Please design the upper plate that ties six drone arms together.

From the hub's axis (x right, y to the rear) the arms point to 0°, 60°, 120° and so on. Each offers four M2.5 threads in its flat top: 83 mm out and 8 mm either side of its line, and 103 mm out and 11 mm either side. At 109.5 mm the arm's top starts to step up by 1 mm. Lift at the motors reaches this plate as 49 N in its own plane from each arm.

A mast foot stands on the centre, held from beneath by four M2.5 screws on a 17 mm circle at 45°, 135°, 210° and 330°. It may take a 30 N sideways knock 70 mm above the plate.

A 2.6 mm lead must pass down near (12, -55) and a 1.6 mm lead near (48, -30). The lower plate is a 2 mm glass-epoxy circuit board from our own line. 3,000 a year, dry weather.

The main load is 49 N per arm in the plate's own plane, which a thin sheet carries easily. As the lower plate already comes off our board line in 2 mm FR4, I use the same laminate without copper. Both can then be drilled and routed together, and no new tool is needed.

Each lobe is 33 mm wide at its tip and ends at 109 mm, just short of the step in the arm. All 24 arm holes are 2.9 mm. The mast's four holes keep their uneven angles, so the foot fits one way only.

Between the lobes the edge draws in to 72 mm. Inside each bay is a tapered window, from 47 to 63 mm out. The windows save weight, and two of them pass the leads. The middle stays solid round the mast, where a knock bends the plate. Eight 22 x 6 mm strap slots lie in front of and behind it.

The part in CadQuery (millimetres):

```python
"""Top plate."""

import math
import cadquery as cq

M25_CLEAR = 2.9
ARM_COUNT = 6
ARM_STEP = 360 // ARM_COUNT
POST_HOLE, TONGUE_HOLE = (103, 11), (83, 8)
PLATE_T, LOBE_TIP, LOBE_HALF = 2, 109, 16.5
TOP_BAY = 72
MAST_PCD = 17


def polar(radius, angle, centre=(0, 0)):
    return centre[0] + radius * math.cos(math.radians(angle)), centre[1] + radius * math.sin(math.radians(angle))


def corners(x, y):
    return [(x, y), (-x, y), (-x, -y), (x, -y)]


def mirrored(half):
    """Corners of an outline that is symmetric about the x axis."""
    return half + [(x, -y, r) for x, y, r in reversed(half) if abs(y) > 1e-6]


def rounded_plate(points):
    """A plate whose corners (x, y, radius) are rounded."""
    body = cq.Workplane("XY").polyline([p[:2] for p in points]).close().extrude(PLATE_T)
    for x, y, radius in points:
        body = body.edges(cq.selectors.NearestToPointSelector((x, y, PLATE_T / 2))).fillet(radius)
    return body


MAST_HOLES = [polar(MAST_PCD / 2, angle) for angle in (45, 135, 210, 330)]  # uneven, so that the foot fits one way only
ARM_ANGLES = [ARM_STEP * k for k in range(ARM_COUNT)]


def plate_outline(bay, flare):
    """Six lobes with rounded bays between them; bay is the distance to a bay's floor."""
    root_half = LOBE_HALF + flare
    root_x = (bay - root_half * math.sin(math.radians(ARM_STEP / 2))) / math.cos(math.radians(ARM_STEP / 2))
    lobe = [(root_x, -root_half, 20), (LOBE_TIP, -LOBE_HALF, 1.5), (LOBE_TIP, LOBE_HALF, 1.5), (root_x, root_half, 20)]
    return [(*polar(y, angle + 90, polar(x, angle)), r) for angle in ARM_ANGLES for x, y, r in lobe]


def on_lobes(x, y):
    """A pair of places on each of the six lobes."""
    return [polar(side, angle + 90, polar(x, angle)) for angle in ARM_ANGLES for side in (y, -y)]


plate = rounded_plate(plate_outline(TOP_BAY, 1))

window = rounded_plate(mirrored([(TOP_BAY - 25, 12, 10), (TOP_BAY - 9, 28, 3.5)]))
for angle in ARM_ANGLES:
    plate = plate.cut(window.rotate((0, 0, 0), (0, 0, 1), angle + ARM_STEP / 2))

result = (
    plate
    .cut(
        cq.Workplane("XY")
        .pushPoints(corners(17, 20) + corners(17, 34))  # strap slots
        .slot2D(22, 6)
        .extrude(PLATE_T)
    )
    .cut(
        cq.Workplane("XY")
        .pushPoints(on_lobes(*POST_HOLE) + on_lobes(*TONGUE_HOLE) + MAST_HOLES)
        .circle(M25_CLEAR / 2)
        .extrude(PLATE_T)
    )
)
```
